The front end of a hollow gantry arm is open, and the pipetting head that runs inside it needs a final stop there. One part is to do both jobs.

Datum: top face and centre line of the arm.

- The arm is an inverted channel, 84 mm wide and 43 mm high, with a 6 mm top and 4 mm sides.
- Its end face has two M3 threads, 3 mm below the top, 28 mm to one side of the centre line and 12 mm to the other.
- The head's plate meets the stop 24 to 32 mm below the arm's top, over a width of 72 mm. The drive can push with up to 65 N.
- The head stops level with the arm's end face.
- A machine cover curves past 14 mm in front of the arm.
- Users see this end and reach past it, so it must have no sharp corners.
- 400 a year.

A flat plate across the end closes the channel, and its inner face is the stop exactly where the head must halt. No bend or extra bracket is needed.

The push acts about 25 mm below the screws and tries to lever the plate off: 65 × 25 = 1,625 N mm. With 2 mm sheet, 84 mm wide less two 3.4 mm holes, the stress at the screw line is about 32 MPa. 5052-H32 yields near 195 MPa, so the drive can lean on the cap without bending it. Levering on the arm's top edge, the push loads the two M3 screws with about 600 N together, which they carry. A full-speed collision is another matter, and the axis control has to prevent it.

The plate is 84 mm wide to match the arm and 45 mm high. It is flush with the sides' lower edges and stands 2 mm above the top. Corners are rounded by 3 mm, and tumbling takes off the laser's edge. It uses only 2 mm of the space before the cover, plus the screw heads. Anodising finishes it.

The part in CadQuery (millimetres):

```python
"""Arm cap, drawn where it sits in the machine: x runs to the rear, z up from the floor.

The arm's centre line is at y = 274, its top face at z = 1152 and its end face at x = 92.
"""

import cadquery as cq

CLEAR = {2.5: 2.9, 3: 3.4, 4: 4.5, 5: 5.5, 6: 6.6, 8: 9}  # clearance holes, ISO 273
ARM_Y, ARM_X, ARM_Z, ARM_TOP = 274, (92, 522), 1109, 1152
CAP_SCREWS = [(246, 1149), (286, 1149)]

cap = (
    cq.Workplane("YZ", origin=(ARM_X[0] - 2, 0, 0))
    .center(ARM_Y, (ARM_Z + ARM_TOP + 2) / 2)
    .rect(2 * 42, ARM_TOP + 2 - ARM_Z)
    .extrude(2)
    .edges("|X")
    .fillet(3)
)
screw_holes = (
    cq.Workplane("YZ", origin=(ARM_X[0] - 2, 0, 0))
    .pushPoints(CAP_SCREWS)
    .circle(CLEAR[3] / 2)
    .extrude(2)
)

result = cap.cut(screw_holes)
```
